Two of these form the left and right walls of a mower's tapering drawbar, from a pair of hinge pins at the chassis to a 170 mm square nose flange that holds the towing eye. With the hinge axis as datum and x from the centreline, each wall carries a pivot boss of 60 mm diameter at x = 200 between cheek plates whose inner faces are at x = 180 and 220, and meets the flange 1,145 mm ahead, where M16 screws at x = ±60 come through; 8 mm plates join the walls above and below, and props hold the drawbar 615 mm ahead of the axis. The pair takes a 22 kN pull and a 10 kN vertical shock at the eye, 1,400 mm ahead, and 120 walls are needed a year.

The boss has to pass square through the wall, yet the drawbar must narrow from 400 mm at the hinges to the nose. So the wall starts parallel to the centreline for 140 mm and then bends inward by about 9°. It is 10 mm S235, 100 mm high, laser cut, bent and welded.

- **At the boss:** the 60.4 mm hole leaves 20 mm above and below. An upward shock makes the sloping props push the drawbar forward with 38 kN. With the pull that is 60 kN, or 30 kN a wall, and over 2 × 19.8 × 10 mm it gives 76 MPa.
- **At the props:** the shock gives 10 × 0.785 = 7.9 kNm. The closed box there, about 230 mm wide inside, sees about 42 MPa, so mild steel is enough.
- **At the nose:** the outer face ends at x = 42, inside the two rows of screws.

The hole is at mid-height, so one piece, turned over, serves both sides.

The model, in OpenSCAD:

```openscad
// Drawbar side: x from the centreline, y forward; the hinge axis is at y = 1290, z = 0.

$fn = 96;

BOSS_D = 60;
BOSS_HOLE = BOSS_D + 0.4;
DRAW_X = 200;
DRAW_PIVOT = [1290, 435];
DRAW_NOSE = 2435;
DRAW_TOP = 485;

DRAW_SIDE = [[DRAW_X + 5, DRAW_PIVOT[0] - 45], [DRAW_X + 5, DRAW_PIVOT[0] + 95], [42, DRAW_NOSE]];  // [x, y]
thick = 10;
radius = 14;
width = 2 * (DRAW_TOP - DRAW_PIVOT[1]);

start = DRAW_SIDE[0];
bend = DRAW_SIDE[1];
nose = DRAW_SIDE[2];
turn = atan2(bend[0] - nose[0], nose[1] - bend[1]);

// The path's other face, on its left.
far_start = [start[0] - thick, start[1]];
far_nose = [nose[0] - thick * cos(turn), nose[1] - thick * sin(turn)];

// Both faces bend about one centre.
bend_centre = bend - (radius + thick) * [1, tan(turn / 2)];
bend_steps = 8;

function bend_point(r, i) =
    let (a = turn * i / bend_steps)
    bend_centre + r * [cos(a), sin(a)];

module side_profile() {
    polygon([
        start,
        for (i = [0 : bend_steps]) bend_point(radius + thick, i),
        nose,
        far_nose,
        for (i = [bend_steps : -1 : 0]) bend_point(radius, i),
        far_start
    ]);
}

module boss_hole() {
    translate([DRAW_X + 5, DRAW_PIVOT[0], 0])
        rotate([0, 90, 0])
            cylinder(d = BOSS_HOLE, h = 2 * (radius + thick), center = true);
}

difference() {
    linear_extrude(height = width, center = true)
        side_profile();
    boss_hole();
}
```
